This is the rear housing of an electric cylinder for a welding gun, and it passes all thrust, 13.5 kN either way, from the screw's bearings to two side pins. Measured forward from its rear face on the screw's axis, it holds a bearing pair of 62 mm diameter from 43 to 75, a brake and resolver of 78 mm diameter behind 38, and a cover of 97 mm diameter, 8 thick, flush at 0. A bearing retainer of 80 mm diameter screws to a face at 86 with six M4 on radius 35. A motor sleeve enters the front face, at 106, with a spigot of 82 mm diameter, 10 long, and is held by four M6 on a 74 mm square. The pins' flanges, 42 mm in diameter, seat 45.5 mm either side of the axis at 65, each with three M4 on radius 15. Four M5 on radius 44 hold the cover, three M3 on radius 35 hold the brake to the face at 38, and a 3 mm dowel on radius 38.5 in the face at 86 sets the sleeve's angle. Motor leads must pass the bearings and reach a connector box on top. The box takes two M4 at 9.5 and two 3 mm dowels at 23, all 43 mm to either side of the axis; under it go an M4 earth screw, an M3 for the power socket and two M2.5 for a circuit board. We build 300 a year.

Each pin hands 6.75 kN to this block, so I keep the path short: the pins' pockets lie beside the bearing bore, with 14.5 mm of metal between. The pockets are 4.5 deep, so their walls carry the thrust and the screws only hold the flanges down. That is about 43 MPa on the wall, which 6061-T6 takes.

The block is 100 mm square, just enough to surround the 97 mm cover. It is milled from billet, as 300 a year won't pay for a casting pattern, and anodised with its seats masked.

The bores open from both ends and meet at a 5 mm shoulder, 56 mm inside. The bearings press on it from the front, at 13,500 / (π x 62 x 5) = 14 MPa of shear. The leads run through a 7 mm hole at radius 36.4, which clears the bearing bore by 1.9 mm. Two 10.5 mm risers take them up to the box.

The part in CadQuery (millimetres):

```python
"""Rear block. Z runs forward from the rear face on the screw's axis, and Y up. Names in _Y are distances across the top face, toward -X."""

import math
import cadquery as cq

PITCH = {2.5: 0.45, 3: 0.5, 4: 0.7, 5: 0.8, 6: 1, 8: 1.25}
TAP_DRILL = {2.5: 2.05, 3: 2.5, 4: 3.3, 5: 4.2, 6: 5, 8: 6.8}
DRILL_PAST = 3  # pitches of drilled hole under a blind thread
SEAL_LEAD_IN = (0.7, 1.2)  # 30 degrees, wherever an O-ring enters a bore
DOWEL_SEAT = 2.97
DOWEL_DRILL = 2.8
DOWEL_DRILL_PAST = 1.5
BLOCK_W, BLOCK_L, BLOCK_CHAMFER = 100, 106, 2
COVER_D = 97
COVER_T = 8
COVER_SCREW_R = 44
CHAMBER_D, CHAMBER_S, SHOULDER_BORE = 78, 38, 56
BEARING_D = 62
BEARING_W = 16
BEARING_S = 43
PLATE_S = BEARING_S + 2 * BEARING_W
PLATE_SPIGOT = 11.4
PLATE_SCREW_R = 35
PLATE_NIP = 0.4  # under the flange, so that the spigot clamps the outer rings at any width within their tolerance
PLATE_SEAT_S = PLATE_S + PLATE_SPIGOT - PLATE_NIP
LEADWAY_D = 7
LEADWAY_R = 36.4
LEADWAY_ANGLE = 60
LEADWAY_L = PLATE_SEAT_S - CHAMBER_S + 1
RISER_D, RISER_S, RISER_DEPTH, SIGNAL_RISER_X = 10.5, 19.5, 20, 2
TIE_OFFSET = 37
THREAD_DEPTH = {"tie": 15, "cover": 11, "plate": 13, "trunnion": 10, "brake": 11.5, "box": 9, "earth": 9, "board": 7, "socket": 7}
TRUNNION_S = 65
TRUNNION_D = 42
TRUNNION_SUNK = 4.5
TRUNNION_LEAD_IN = 0.3
TRUNNION_SCREW_R = 15
TRUNNION_SCREW_ANGLES = (0, 135, 225)
LINER_D = 82
LINER_DOWEL_R = 38.5
LINER_DOWEL_ANGLE = 120
LINER_DOWEL_SUNK = 7
BRAKE_SCREW_R = 35
BOX_SCREW_S = 9.5
BOX_SCREW_Y = 43
BOX_DOWEL_S = 23
BOX_DOWEL_SUNK = 4
EARTH_S = 11
EARTH_Y = -30
POWER_EAR_REACH = 10.5
BOARD_S = 14.2
BOARD_Y = 17
BOARD_HOLES = [(3.5, -13), (-5.5, 13)]


def polar(radius, angle):
    return radius * math.cos(math.radians(angle)), radius * math.sin(math.radians(angle))


def ring_of(radius, count, first):
    return [polar(radius, first + 360 * k / count) for k in range(count)]


TIES = [(x * TIE_OFFSET, y * TIE_OFFSET) for x, y in ((1, 1), (-1, 1), (-1, -1), (1, -1))]
COVER_SCREWS = ring_of(COVER_SCREW_R, 4, 45)
PLATE_SCREWS = ring_of(PLATE_SCREW_R, 6, 30)
BRAKE_SCREWS = ring_of(BRAKE_SCREW_R, 3, 0)
LINER_DOWEL = polar(LINER_DOWEL_R, LINER_DOWEL_ANGLE)
TRUNNION_SCREWS = [polar(TRUNNION_SCREW_R, a) for a in TRUNNION_SCREW_ANGLES]
LEADWAY = polar(LEADWAY_R, LEADWAY_ANGLE)
# places on the top face: across it, then forward
POWER_Y = -LEADWAY[0]
RISERS = [(POWER_Y, RISER_S), (-SIGNAL_RISER_X, RISER_S)]
POWER_SCREW = (POWER_Y - POWER_EAR_REACH, RISER_S)
BOX_SCREWS = [(side * BOX_SCREW_Y, BOX_SCREW_S) for side in (-1, 1)]
BOX_DOWELS = [(y, BOX_DOWEL_S) for y, _ in BOX_SCREWS]
BOARD_SCREWS = [(BOARD_Y + y, BOARD_S - x) for x, y in BOARD_HOLES]
BLOCK_INSIDE = [(COVER_D, 0, 0.3), (COVER_D, COVER_T), (CHAMBER_D, COVER_T, *SEAL_LEAD_IN), (CHAMBER_D, CHAMBER_S), (SHOULDER_BORE, CHAMBER_S, 0.5),
                (SHOULDER_BORE, BEARING_S), (BEARING_D, BEARING_S), (BEARING_D, PLATE_SEAT_S, 0.5), (LINER_D, PLATE_SEAT_S), (LINER_D, BLOCK_L, *SEAL_LEAD_IN)]


def chamfered(steps):
    """The corners of a bore's outline, each broken by its further numbers. End faces run outward."""
    run = [(steps[0][0] + 1, steps[0][1]), *steps, (steps[-1][0] + 1, steps[-1][1])]
    way = lambda a, b: (b > a) - (b < a)
    corners = []
    for before, (d, z, *size), after in zip(run, run[1:], run[2:]):
        corners += [(d + 2 * size[0] * way(d, p[0]), z + size[-1] * way(z, p[1])) for p in (before, after)] if size else [(d, z)]
    return corners


def bore(steps):
    """The space inside a turned bore, about Z."""
    outline = [(d / 2, z) for d, z in chamfered(steps)]
    return (
        cq.Workplane("XZ")
        .polyline([(0, steps[0][1]), *outline, (0, steps[-1][1])])
        .close()
        .revolve(360, (0, 0, 0), (0, 1, 0))
    )


def drilled(body, plane, points, d, depth):
    """A hole down from each point of the plane."""
    return body.copyWorkplane(cq.Workplane(plane)).pushPoints(points).hole(d, depth)


def drill_depth(size, thread):
    return thread + DRILL_PAST * PITCH[size]


def tapped(body, plane, points, size, thread):
    """A coarse thread down from each point of the plane, over its core hole."""
    body = drilled(body, plane, points, size, thread)
    return drilled(body, plane, points, TAP_DRILL[size], drill_depth(size, thread))


def dowel_seat(body, plane, points, depth):
    """A reamed hole down from each point of the plane, over its drilled hole."""
    body = drilled(body, plane, points, DOWEL_SEAT, depth)
    return drilled(body, plane, points, DOWEL_DRILL, depth + DOWEL_DRILL_PAST)


def front(s):
    return cq.Plane(origin=(0, 0, s), xDir=(1, 0, 0), normal=(0, 0, 1))


def rear(s):
    """A face seen from behind, with its second coordinate toward -Y."""
    return cq.Plane(origin=(0, 0, s), xDir=(1, 0, 0), normal=(0, 0, -1))


def trunnion_seat(side):
    """The floor of the block's pocket on the +X side (1) or the -X side (-1)."""
    return cq.Plane(origin=(side * (BLOCK_W / 2 - TRUNNION_SUNK), 0, TRUNNION_S), xDir=(0, 0, 1), normal=(side, 0, 0))


block = (
    cq.Workplane("XY")
    .box(BLOCK_W, BLOCK_W, BLOCK_L, centered=(True, True, False))
    .edges("|Z")
    .chamfer(BLOCK_CHAMFER)
    .cut(bore(BLOCK_INSIDE))
)
block = tapped(block, front(BLOCK_L), TIES, 6, THREAD_DEPTH["tie"])

plate_seat = front(PLATE_SEAT_S)
block = tapped(block, plate_seat, PLATE_SCREWS, 4, THREAD_DEPTH["plate"])
block = drilled(block, plate_seat, [LEADWAY], LEADWAY_D, LEADWAY_L)
block = dowel_seat(block, plate_seat, [LINER_DOWEL], LINER_DOWEL_SUNK)

block = tapped(block, rear(COVER_T), COVER_SCREWS, 5, THREAD_DEPTH["cover"])
block = tapped(block, rear(CHAMBER_S), BRAKE_SCREWS, 3, THREAD_DEPTH["brake"])

pocket = bore([(TRUNNION_D, 0), (TRUNNION_D, TRUNNION_SUNK, TRUNNION_LEAD_IN)]).val()
for side in (1, -1):
    seat = trunnion_seat(side)
    block = block.cut(cq.Workplane(obj=pocket.moved(seat.location)))
    block = tapped(block, seat, TRUNNION_SCREWS, 4, THREAD_DEPTH["trunnion"])

top = cq.Plane(origin=(0, BLOCK_W / 2, 0), xDir=(-1, 0, 0), normal=(0, 1, 0))
block = drilled(block, top, RISERS, RISER_D, RISER_DEPTH)  # the leads' ways up into the box
block = dowel_seat(block, top, BOX_DOWELS, BOX_DOWEL_SUNK)
block = tapped(block, top, [POWER_SCREW], 3, THREAD_DEPTH["socket"])
block = tapped(block, top, BOX_SCREWS, 4, THREAD_DEPTH["box"])
block = tapped(block, top, [(EARTH_Y, EARTH_S)], 4, THREAD_DEPTH["earth"])
block = tapped(block, top, BOARD_SCREWS, 2.5, THREAD_DEPTH["board"])

result = block
```
